- Job: closes the top of a biosafety cabinet's gas-tight inner shell and carries the exhaust outlet.
- Datum: cabinet's back face, centreline, this part's top face. X runs forward, Y to the operator's left.
- Side walls' inner faces at Y ±616; back wall's inner face at X 1.5.
- Front sealing plane: X 490 at the top face, leaning back 10° going up. A removable cover seals on it up to 23 mm above the datum, with ten M5 screws at 128 pitch, 10 mm below the cover's edge.
- Exhaust opening 366 x 570, centred at X 260, Y 180. About the same centre: four M6 bolts at 370 x 630 and four M5 hood fixings at 350 x 722.
- The exhaust filter, 406 x 610, seals on the roof's underside round the opening with a 20 mm wide gasket; the four M6 bolts clamp it with 1.3 kN. A 3 mm steel tray, 418 x 668, is welded on top round the opening and backs the gasket.
- Electrical box fixings at (105, -520) and (375, -380); earth at (165, -525); 12 mm cable glands at (135, -500) and (105, -475).
- The filter slides out forwards, 4 mm below the roof.
- The two middle cover screws also hold the window's stop: 3.8 J per knock.
- Tight at 500 Pa; wiped with ethanol and bleach. 2,000 a year.

The roof has to be welded to the shell and survive bleach, so it is 304 sheet, 1.5 mm, cut by laser and bent once. Bleach that dries on 304 pits it, so it has to be wiped off with water each time. It is 1,232 mm long and fills the space between the walls, so its two ends and its back edge can be welded along their whole length. The front stays free for the cover.

The single bend makes the front sealing face. I turn it up, not down: a 24 mm flange hanging below would stand in the way of the filter, which passes only 4 mm under the sheet. It leans back 10 degrees to lie in the sealing plane.

The ten holes in the flange are 6.4 mm, for clinch nuts, so the cover's screws need no loose nuts behind. The hood, the electrical box and the earth get holes for pressed-in studs, which leave no open way through the shell. Apart from the exhaust itself, only the four bolts and two cable glands pass through the top sheet, and those are sealed.

A hard knock on the window stop may bring the flange to an estimated 165 MPa, below the 205 MPa yield. That needs a test.

CAD program (OpenSCAD, mm):

```openscad
// Roof, drawn in its place in the cabinet: z = 0 is the cabinet's underside and the top face lies at z = 1428.
// x = 0 is the back face and the front lies toward -x, so the brief's X is -x here; Y is the same.

$fn = 96;

INNER = 616;  // half width: work area
T = 1.5;
LEAN = 10;  // of the front sealing plane, in degrees
TOE = -742;  // x at which that plane meets z = 0
ROOF_Z = 1428;
EXHAUST = [406, 610];  // the exhaust filter, 16 x 24 in; the opening is smaller by FRAME_W on each side
EXHAUST_AT = [-260, 180];
FRAME_W = 20;
COVER_S = [839, 1473];
COVER_ROW = [-576:128:576];
HOOD_W = 430;
HOOD_L = 690;
BOX_AT = [-240, -450];
MOTOR_LEAD_AT = [[105, -50], [135, -25]];
LINER_EARTH_AT = [75, -75];
MODULE_SEATS = [[135, -70], [-135, 70]];
CLINCH_M5 = 6.4;
GLAND_HOLE = 12.2;

function xz(s, n = 0) =
    [TOE + s * sin(LEAN) - n * cos(LEAN), s * cos(LEAN) + n * sin(LEAN)];

function at_height(z, n = 0) = [TOE + z * tan(LEAN) - n / cos(LEAN), z];

function grid(dx, dy) = [for (x = [-dx / 2, dx / 2], y = [-dy / 2, dy / 2]) [x, y]];

function arc(centre, r, from, to, steps = 20) =
    [for (i = [0:steps]) let (a = from + (to - from) * i / steps)
        centre + r * [cos(a), sin(a)]];

module on_front(u, s, n = 0) {
    translate([TOE, 0, 0])
        rotate([0, LEAN, 0])
            rotate([90, 0, -90])
                translate([u, s, n])
                    children();
}

module on_roof(at) {
    translate([at[0], at[1], ROOF_Z])
        children();
}

module holes(d, places = [[0, 0]], reach = 6) {
    for (p = places)
        translate([p[0], p[1], 0])
            cylinder(d = d, h = 2 * reach, center = true);
}

// Bent sheet: the front flange, the bend with inside radius T, and the roof
module section() {
    bend = at_height(ROOF_Z + T, -2 * T);
    polygon(concat(
        [xz(COVER_S[1])],
        arc(bend, 2 * T, 180 - LEAN, 270),
        [[-T, ROOF_Z - T], [-T, ROOF_Z]],
        arc(bend, T, 270, 180 - LEAN),
        [xz(COVER_S[1], -T)]
    ));
}

module roof() {
    difference() {
        translate([0, INNER, 0])
            rotate([90, 0, 0])
                linear_extrude(2 * INNER)
                    section();

        on_roof(EXHAUST_AT) {
            cube([EXHAUST[0] - 2 * FRAME_W, EXHAUST[1] - 2 * FRAME_W, 4 * T], center = true);
            holes(6.6, grid(EXHAUST[0] - 36, EXHAUST[1] + 20));
            holes(5, grid(HOOD_W - 80, HOOD_L + 32));  // studs, which leave no way through the shell
        }

        // cover head and stop
        for (u = COVER_ROW)
            on_front(u, COVER_S[1] - 10)
                holes(CLINCH_M5);

        on_roof(BOX_AT) {
            holes(5, MODULE_SEATS);  // studs, which leave no way through the shell
            holes(4, [LINER_EARTH_AT]);
            holes(GLAND_HOLE, MOTOR_LEAD_AT);  // a gas-tight gland for each cable: motor supply and speed signal
        }
    }
}

roof();
```
